A lifting mast stands on two legs, each 120 wide and centred 340 from the middle, and needs a common base; 100 a year. Distances run forward from the bulkhead behind it. Two channel uprights stand at 15 to 175, their outer faces 720 apart. A cylinder stands at 88 in the middle, held by one M10 screw from below, and presses down with up to 44 kN; a box beam 120 wide lies under it, level with the legs. Tapped M12 holes in the legs lie at 45 and 135, 377 out, and at 200, 330 out. Over the last two stand the heels, blocks 50 long, 60 wide and 70 high, welded to the uprights' fronts; the bolts there pass down through them. The carriage's 20 mm side plates come to rest at 266 to 286 out, reaching forward to 235. A scanner 60 wide hangs at 170 to 230 in the middle, from two M6 screws at 145, 50 out. A height encoder and a limit switch need fixings too.

All these parts meet at one level, so the base is a single 15 mm S355 plate, plasma-cut, then drilled and tapped. The uprights are welded to it.

It spans the legs' full 800 and runs forward to 235, so the carriage's side plates land on steel close to the legs' inner edges. Between those arms a bay, 430 wide and open from 160 forward, lets the scanner hang through the plate with 10 mm behind it.

The cylinder's 44 kN passes through the plate to the beam, which takes it to the legs. The M10 hole is countersunk from below, so the underside stays flush.

Six 13.5 holes take the M12 bolts. Encoder and scanner get tapped through-holes. The switch has two blind M3 threads 7 deep.

The part in FreeCAD (millimetres):

```python
"""Mast foot."""

import FreeCAD as App
import Part
from FreeCAD import Vector

G38 = 16.66  # pipe thread G3/8, ISO 228
PITCH = {3: 0.5, 4: 0.7, 5: 0.8, 6: 1, 8: 1.25, 10: 1.5, 12: 1.75, 16: 2, G38: 1.337, 18: 1, 20: 1.5, 22: 1.5, 50: 1.5}
CLEAR = {3: 3.4, 4: 4.5, 5: 5.5, 6: 6.6, 8: 9, 10: 11, 12: 13.5, 16: 17.5, 22: 22.3, 50: 50.5}


def grid(xs, ys):
    return [(x, y) for x in xs for y in ys]


def both(*values):
    return [side * v for v in values for side in (-1, 1)]


def shifted(points, *origins):
    return [(x + u, y + v) for u, v in origins for x, y in points]


LEG_Y = 340
LEG_W = 120
MAST_X, MAST_Y, CHANNEL = 95, 360, (160, 60, 18)
MAST_FACE = MAST_X + CHANNEL[0] / 2
FOOT_T, FOOT_END, FOOT_BAY = 15, 235, (160, 215)  # the bay between the heels
HEEL = (50, 60, 70)
HEEL_AT = (MAST_FACE + HEEL[0] / 2, MAST_Y - HEEL[1] / 2)
HEEL_BOLTS, FOOT_BOLTS = grid([HEEL_AT[0]], both(HEEL_AT[1])), grid((45, 135), both(377))
RAM_X = 88
CHEEK_Y = 266
SENSOR = (26, 40, 12)
SWITCH_HOLES = grid(both(8.5), [10])
SWITCH_GAP = 2
LOW_SWITCH_AT = (205, SWITCH_GAP + SENSOR[1] / 2 - CHEEK_Y)
DRAW_WIRE_AT = (100, 175)
DRAW_WIRE_HOLES = grid(both(50), [0])
REAR_EYE_X = 170
REAR_FEET = grid([-25], both(50))


def boss(d, z0, z1, at):
    return [Part.makeCylinder(d / 2, z1 - z0, Vector(x, y, z0)) for x, y in at]


def holes(d, at):
    return boss(d, -1, FOOT_T + 1, at)


def blind_threads(d, depth, z, at):
    """Tapped holes under the height z, drilled three pitches deeper."""
    threads = boss(d, z - depth, z, at)
    drills = boss(d - PITCH[d], z - depth - 3 * PITCH[d], z - depth, at)
    return [thread.fuse(drill) for thread, drill in zip(threads, drills)]


def countersink(d, x, y):
    """For ISO 10642 heads."""
    r, head_r = CLEAR[d] / 2, 1.12 * d
    depth = head_r - r
    head = Part.makeCone(head_r, r, depth, Vector(x, y, 0))
    return head.fuse(Part.makeCylinder(r, FOOT_T + 1 - depth, Vector(x, y, depth)))


def plate(points, t):
    """An outline through points (x, y), or (x, y, corner radius), extruded by t."""
    corners = [Vector(p[0], p[1], 0) for p in points]
    solid = Part.Face(Part.makePolygon(corners + corners[:1])).extrude(Vector(0, 0, t))
    for p in points:
        if len(p) == 3:
            middle = Vector(p[0], p[1], t / 2)
            solid = solid.makeFillet(p[2], [e for e in solid.Edges if e.CenterOfMass.distanceToPoint(middle) < 0.01])
    return solid


def about_x(half):
    return half + [(p[0], -p[1], *p[2:]) for p in half[::-1]]


foot = plate(about_x([(0, LEG_Y + LEG_W / 2), (FOOT_END, LEG_Y + LEG_W / 2, 10), (FOOT_END, FOOT_BAY[1], 10), (*FOOT_BAY, 20)]), FOOT_T)
foot = foot.cut(holes(CLEAR[12], HEEL_BOLTS + FOOT_BOLTS))
foot = foot.cut(holes(4, shifted(DRAW_WIRE_HOLES, DRAW_WIRE_AT)))
foot = foot.cut(holes(6, shifted(REAR_FEET, (REAR_EYE_X, 0))))
foot = foot.cut(blind_threads(3, 7, FOOT_T, shifted(SWITCH_HOLES, LOW_SWITCH_AT)))
foot = foot.cut(countersink(10, RAM_X, 0))

result = foot.removeSplitter()
Part.show(result)
```
